- A retaining disc, used in three places on a floor-cleaning robot: 900 a year.
- On two drive wheels it holds the hub on its shaft. The hub's end face is 49 mm across with a 25 mm bore, and the shaft ends 2 mm below that face. Sideways load is 1 kN.
- A soft cap snaps over the disc and must catch behind its rim. Inside, the cap is 51.2 mm wide and leaves 12 mm above the hub's face, of which the bolt's head takes 6.4 mm.
- On one upright 30 mm pivot pin it carries a polymer bush flange, 42 mm across, under 600 N.
- One central M10 hexagon bolt holds it in each place.
- Wet floors, detergent.

One disc can serve all three places if its diameter suits the cap. At 51 mm it stands 1 mm proud of the hub's face all round, which gives the cap's lip something to catch, and it covers the whole 42 mm bush flange on the pivot.

The thickness is 5 mm. With the 6.4 mm bolt head that makes 11.4 mm, just under the cap's 12 mm. Over the hub's 25 mm bore, 1 kN bends it at about 1,000 × 4.5 / (π × 16 × 25 / 6) = 21 MPa round the bolt's head. The bolt's own pull adds in the same way, so it is kept to about 5 kN.

It is a plain disc with an 11 mm clearance hole, so it is laser-cut from stainless 304 plate, which stands the detergent without a coating that the bush would wear off. There is nothing to turn or fold.

The part in CadQuery (millimetres):

```python
"""End washer."""

import cadquery as cq

CLEAR = {3: 3.4, 4: 4.5, 5: 5.5, 6: 6.6, 8: 9, 10: 11}  # ISO 273 clearance holes
END_WASHER = (51, 5)


# stands in x and z, from y = 0 to t
result = (
    cq.Workplane("XZ")
    .circle(END_WASHER[0] / 2)
    .circle(CLEAR[10] / 2)
    .extrude(-END_WASHER[1])
)
```
